Turning a handle of a basin mixer must turn a ceramic disc by 90°, and this part links the two. From the valve housing's flange face, inward negative, the disc's top lies at -14.5 mm with two drive recesses, 4.2 mm wide, 1.5 mm deep and 9 mm apart, and a water port on each side of them; the housing has a 90° stop pocket with 4 mm round ends at radius 5.7 from -10.5 to -4, an 11 mm bore up to a shoulder at 8, and an 8 mm bore to its end at 14. Also to fit are two 8.5 x 1.5 O-rings, a 1 mm thrust washer under that shoulder, a 7 mm DIN 6799 clip and a handle socket from 25 to 35 mm with a 7.6 mm, 20-tooth spline; users may force it with 6 N m, and 40,000 are made a year.

Torque decides the material. The thinnest round section is the 6.7 mm waist under the spline, where 6 N m gives 102 MPa in shear. Hard-drawn CW617N brass bears that. The shaft is turned, the foot milled and the spline hobbed; the waist is also the hob's run-out.

Two wings, 3.95 mm wide and 6.2 mm high, meet the ends of the housing's pocket, so a forced handle never loads the ceramic. Below them the foot thins to a flat blade that leaves the disc's ports open. It ends in two lugs, 1.3 mm high, which drive the disc without touching the bottom of its recesses.

The shaft is 10.95 mm in the 11 mm bore. Grooves turned to 8.5 mm leave each O-ring 1.25 mm, a squeeze of 17%. A shoulder at 7 mm bears on the thrust washer. The spline end is chamfered to find its socket.

The part in FreeCAD (millimetres):

```python
"""Stem. Its foot is both the stop wings and, with two lugs, the disc's driver"""

from math import cos, pi, sin
import FreeCAD as App
import Part
from FreeCAD import Vector

FIT, PLAY = 0.05, 0.1
STEM_RING = (8.5, 1.5)
HEX_TOP = 14
SEAT_Z = -23
SEAL_H = 3.8
SEAL_SQUEEZE = 0.8
FIXED_T = 2.5
MOVING_T = 3
FIXED_Z = SEAT_Z + SEAL_H - SEAL_SQUEEZE
MOVING_Z = FIXED_Z + FIXED_T
WINDOW_Z = MOVING_Z + MOVING_T
WINDOW_H = 4
POCKET_Z = WINDOW_Z + WINDOW_H
POCKET_H = 6.5
WING_W = 4
WING_AT = 5.7
POCKET_TOP = POCKET_Z + POCKET_H
BLADE_W, WING_D, WEB_D, WEB_R = WING_W - FIT, 15, 6.8, 5.5
WING_TOP, LUG_H, LUG_GAP = POCKET_TOP - 3 * PLAY, 1.3, 9.5
STEM_D, JOURNAL_D, SHOULDER_Z = 11, 8, 8
THRUST_T = 1
STEM_GLANDS, STEM_GLAND_D, STEM_GLAND_W = (-1, 3), STEM_RING[0], 2
CLIP_D = 7
CLIP_T = 0.9
CLIP_W, CLIP_Z = CLIP_T + FIT, HEX_TOP + 2 * PLAY
SPLINE_D, SPLINE_ROOT, TEETH, SPLINE_Z, STEM_TOP = 7.6, 6.7, 20, 27, 35  # standard 7.6 x 20 tap spline
TOOTH_TIP, TOOTH_FOOT, SPLINE_LEAD = 0.2, 0.9, 0.6
WAIST_D, WAIST_Z = SPLINE_ROOT, 19


def rod(d, z0, z1):
    """A round step along z."""
    return Part.makeCylinder(d / 2, z1 - z0, Vector(0, 0, z0))


def taper(d0, d1, z0, z1):
    """A cone from d0 at z0 up to d1 at z1."""
    return Part.makeCone(d0 / 2, d1 / 2, z1 - z0, Vector(0, 0, z0))


def groove(d, z, width):
    """The cutter of a groove turned down to d, from z upward."""
    return rod(2 * d, z, z + width).cut(rod(d, z, z + width))


def spline_outline(play=0.0):
    """The corners of the 20 teeth, grown by play."""
    tooth = [(SPLINE_ROOT, -TOOTH_FOOT - play), (SPLINE_D, -TOOTH_TIP - play), (SPLINE_D, TOOTH_TIP + play), (SPLINE_ROOT, TOOTH_FOOT + play)]
    corners = [((d + play) / 2, 2 * pi * k / TEETH + w / d) for k in range(TEETH) for d, w in tooth]
    return [(r * cos(a), r * sin(a)) for r, a in corners]


def slot(z0, z1):
    """A bar along y with round ends, as wide as the blade."""
    r = BLADE_W / 2
    outline = Part.Wire([
        Part.LineSegment(Vector(r, -WING_AT, z0), Vector(r, WING_AT, z0)).toShape(),
        Part.Arc(Vector(r, WING_AT, z0), Vector(0, WING_AT + r, z0), Vector(-r, WING_AT, z0)).toShape(),
        Part.LineSegment(Vector(-r, WING_AT, z0), Vector(-r, -WING_AT, z0)).toShape(),
        Part.Arc(Vector(-r, -WING_AT, z0), Vector(0, -WING_AT - r, z0), Vector(r, -WING_AT, z0)).toShape(),
    ])
    return Part.Face(outline).extrude(Vector(0, 0, z1 - z0))


tip = SPLINE_D - 2 * SPLINE_LEAD
corners = [Vector(x, y, SPLINE_Z) for x, y in spline_outline()]
spline = Part.Face(Part.makePolygon(corners + corners[:1])).extrude(Vector(0, 0, STEM_TOP - SPLINE_Z))
stem = (
    spline.common(taper(tip + 2 * (STEM_TOP - WAIST_Z), tip, WAIST_Z, STEM_TOP))
    .fuse(rod(WAIST_D, WAIST_Z, SPLINE_Z))
    .fuse(rod(JOURNAL_D - FIT, WING_TOP, WAIST_Z))
    .fuse(rod(STEM_D - FIT, WING_TOP, SHOULDER_Z - THRUST_T))
    .removeSplitter()
)
for z in STEM_GLANDS:
    stem = stem.cut(groove(STEM_GLAND_D, z, STEM_GLAND_W))
stem = stem.cut(groove(CLIP_D, CLIP_Z, CLIP_W))

# Wings on a round web, which carries the hand's torque into the stops
wings = slot(POCKET_Z, WING_TOP).fuse(rod(WEB_D, POCKET_Z, WING_TOP)).removeSplitter()
web_edges = [
    e for e in wings.Edges
    if e.BoundBox.ZLength > 1 and 0.01 < abs(e.CenterOfMass.y) < WEB_D / 2
]
wings = wings.makeFillet(WEB_R, web_edges)

# A flat blade below them leaves the ports open and ends in the two lugs
blade = slot(WINDOW_Z - LUG_H, POCKET_Z)
lug_gap = Part.makeBox(WING_W, LUG_GAP, LUG_H, Vector(-WING_W / 2, -LUG_GAP / 2, WINDOW_Z - LUG_H))

result = (
    stem.fuse(wings)
    .fuse(blade)
    .removeSplitter()
    .cut(groove(WING_D, WINDOW_Z - LUG_H, POCKET_TOP - WINDOW_Z + LUG_H))
    .cut(lug_gap)
    .removeSplitter()
)
Part.show(result)
```
